The sheet ceiling of a polisher's wet chamber is cut open at its left by a long slot for the moving head, and the strip in front of that slot needs an arm under it. The arm stands out to the rear from a 50.8 mm square steel post; from the post's rear face, at the level of the ceiling's underside, the slot begins at 318 mm and must stay clear, and a spray baffle on the post leaves 58 mm of height below. Ceiling and air filter weigh up to 130 N, at worst all on the arm's free end, in mist of pH 2 to 11; 30 are needed a year.

This is a cantilever that must be stiff upright and take little room. A single upright blade does it, laser cut from 4.76 mm stainless 304 without a fold and welded to the post. Stainless is chosen because the arm hangs in slurry mist.

It is 305 mm long, so it supports the ceiling to within 14 mm of the slot. The top edge is straight, for the sheet to lie on. The lower edge tapers from 50.8 mm at the post, where the bending is greatest, to 15 mm at the tip, and the root stays above the baffle.

With 130 N at the tip, the highest stress lies 128 mm from it, where the blade is 30 mm deep: 130 × 128 / (4.76 × 30² / 6) = 23 MPa. That is low for stainless. The free corners are rounded.

CAD program (CadQuery, mm):

```python
"""Ceiling bearer. It stands out from the left post, and carries the ceiling in front of its slot."""

import cadquery as cq

POST = 50.8
BEARER_L = 305
BEARER_T = 4.76

result = (
    cq.Workplane("YZ")
    .polyline([(0, 0), (0, -POST), (BEARER_L, -15), (BEARER_L, 0)])
    .close()
    .extrude(BEARER_T / 2, both=True)
    .faces(">Y").edges("<Z").fillet(5)
    .faces(">Y").edges(">Z").fillet(2)
)
```
